Near the floor, the bottom bend of a contrabass clarinet carries two large key cups that are easily knocked. A bar in front of each cup protects it, on a support at either end. Design the support.

- It stands on the side of a bent tube, 36 mm across with a 1 mm wall. One of the four supports stands just past the end of the bend, 3.1 mm off the middle of the straight tube.
- The bar is 2.5 mm thick. Its underside must be 22 mm above the tube, clear of the open cup.
- An M3 × 6 screw through the bar holds it; the bar comes off whenever a pad is changed.
- The cup is 40 mm across, and its centre is 25.5 mm from the support's axis.
- A sideways knock of 20 N on the bar is shared by its two supports.

Quantity: 80 a year.

Each support takes 10 N sideways at a height of 22 mm. A round pillar is equally strong in all directions and can be turned from nickel silver bar, then soldered on and silver-plated.

Its stem is 4 mm across, which leaves 3.5 mm to the rim of the shut cup. At its foot it sees 10 × 19.8 / 6.28 = 32 MPa. The foot spreads to 6.5 mm for the solder. On three of the four supports it is flat, so on the round tube it leaves up to 0.3 mm at the edges, to be filled. Past the bend a flat foot leaves up to 18 − √(18² − 6.4²) = 1.2 mm at one edge, too much for a sound solder joint. The foot of that support is therefore 1.2 mm deeper, and after turning it is milled hollow to the tube's radius of 18 mm, with the hollow's axis 3.1 mm to the side of the stem. It seats all over, and the bar stays 22 mm above the tube. The model builds this pillar, or the flat-footed one if PAST_BEND is set to False; 20 of the first and 60 of the second are needed a year.

The head widens to 5.5 mm to hold an M3 thread in a blind hole 6 mm deep. The screw enters 3.5 mm, so it clamps the bar before it can touch bottom.

The model, in OpenSCAD:

```openscad
// Guard pillar.

$fn = 96;

GUARD_H = 22;
GUARD_TAP = 6;
BALL = 6.5;
POST_FOOT = [[BALL / 2, 0.8], [2, 2.2]];
TUBE_R = 18;
// the support past the bend stands beside the middle of the tube, on a deeper foot
OFF_MIDDLE = 3.1;
FOOT_DROP = 1.2;
PAST_BEND = true;  // false gives the flat-footed pillar for the other three places

// A turned body from its outline, as [radius, z].
module turned(corners) {
    rotate_extrude()
        polygon(corners);
}

// Its foot reaches that far below z = 0, where the tube is highest.
module pillar(drop = 0) {
    floor_z = GUARD_H - GUARD_TAP;
    turned([
        [0, -drop], [BALL / 2, -drop], each POST_FOOT,
        [2, floor_z - 3], [2.75, floor_z - 1.5], [2.75, GUARD_H],
        [1.5, GUARD_H], [1.5, floor_z], [0, floor_z]
    ]);
}

module tube() {
    translate([-OFF_MIDDLE, 0, -TUBE_R])
        rotate([90, 0, 0])
            cylinder(r = TUBE_R, h = 2 * BALL, center = true, $fn = 360);
}

if (PAST_BEND) {
    difference() {
        pillar(FOOT_DROP);
        tube();
    }
} else {
    pillar();
}
```
